The small gear of a turntable drive. Heights are in mm below the motor's mounting face.

- Motor shaft: 6 across, 21 long, 5.5 over its flat, which lies from 6 to 21; 10 rpm, 1 N m rated, 2 N m peak.
- It drives a gear of 48 teeth, module 1, 20 degrees, at 36 centres, at half speed. That gear's teeth lie from 12 to 20.
- A fixed plate reaches down to 5.
- A 6800 bearing (10 x 19 x 5, inner-ring shoulder 12.9) is available from 22 to 27. It may float endwise in its seat.
- The motor's shaft should take less than half of the teeth's side load.
- Dry running indoors, in short swings.
- 100 are needed each year.

Half speed against 48 teeth means 24. At the peak, 2 N m on a 12 mm radius is 167 N, and 8 mm of face width keeps the tooth root near 60 MPa, easy for C45.

To spare the motor's shaft, the pinion runs on below its teeth as a 10 mm journal, on which the bearing is pressed. The teeth's middle is 8.5 from the bearing's middle and 16 from the motor's face, so the motor takes about a third. A 12.5 shoulder, 2 long, stops the inner ring without reaching its seal.

Above the teeth, a 15 mm hub, 6.5 high, takes an M4 set screw against the shaft's flat and ends 0.5 under the plate. Hub and shoulder are smaller than the 21.5 root circle, so the hob runs clear at both ends. Journal, tip diameter and bore are turned in one chucking, to run true together; the steel is then blackened.

The part in CadQuery (millimetres):

```python
"""Pan pinion. z = 0 is the lower end of its teeth, 20 below the motor's mounting face; z runs up toward the motor."""

import math
import cadquery as cq

LEAD = 0.5  # lead-in chamfer
B6800 = (10, 19, 5)
JOURNAL_6800 = B6800[0] + 0.005
MODULE = 1
PINION_TEETH = 24
BACKLASH = 0.08
GEAR_W = 8
HUB_H = 6.5
GEAR_SCREW_H = 11.25
PINION_HUB = 15
PINION_SHOULDER = (12.5, 2)  # for the bearing that carries its far end, and takes most of the teeth's side load off the motor's shaft
WORM_SHAFT = 6


def polar(radius, angle):
    return radius * math.cos(math.radians(angle)), radius * math.sin(math.radians(angle))


PINION_BORE = WORM_SHAFT + 0.02


def gear_outline(teeth):
    """Involute teeth of 20 degrees, one on the x axis."""
    pitch_r = MODULE * teeth / 2
    base_r, root_r, tip_r = pitch_r * math.cos(math.radians(20)), pitch_r - 1.25 * MODULE, pitch_r + MODULE
    involute = lambda r: math.tan(a := math.acos(min(base_r / r, 1))) - a
    half = lambda r: math.degrees((math.pi * MODULE / 2 - BACKLASH) / (2 * pitch_r) + involute(pitch_r) - involute(r))
    start = max(base_r, root_r)
    middle = (start + tip_r) / 2
    step = 360 / teeth
    outline = cq.Workplane("XY").moveTo(*polar(root_r, -half(start)))
    for k in range(teeth):
        turn = k * step
        if start > root_r:
            outline = outline.lineTo(*polar(start, turn - half(start)))
        outline = (
            outline
            .threePointArc(polar(middle, turn - half(middle)), polar(tip_r, turn - half(tip_r)))
            .threePointArc(polar(tip_r, turn), polar(tip_r, turn + half(tip_r)))
            .threePointArc(polar(middle, turn + half(middle)), polar(start, turn + half(start)))
        )
        if start > root_r:
            outline = outline.lineTo(*polar(root_r, turn + half(start)))
        outline = outline.threePointArc(polar(root_r, turn + step / 2), polar(root_r, turn + step - half(start)))
    return outline.close()


pinion = (
    gear_outline(PINION_TEETH).extrude(GEAR_W)
    .faces(">Z").workplane(origin=(0, 0, 0)).circle(PINION_HUB / 2).extrude(HUB_H)
    .faces("<Z").workplane(origin=(0, 0, 0)).circle(PINION_SHOULDER[0] / 2).extrude(PINION_SHOULDER[1])
    .faces("<Z").workplane(origin=(0, 0, 0)).circle(JOURNAL_6800 / 2).extrude(B6800[2])
    .faces("<Z").edges().chamfer(LEAD)
    .faces(">Z").workplane(origin=(0, 0, 0)).hole(PINION_BORE)
    .faces(">Z").edges(cq.selectors.RadiusNthSelector(0)).chamfer(LEAD)
)
screw_hole = cq.Workplane("YZ", origin=(0, 0, GEAR_SCREW_H)).circle(4 / 2).extrude(PINION_HUB / 2)

result = pinion.cut(screw_hole)
```
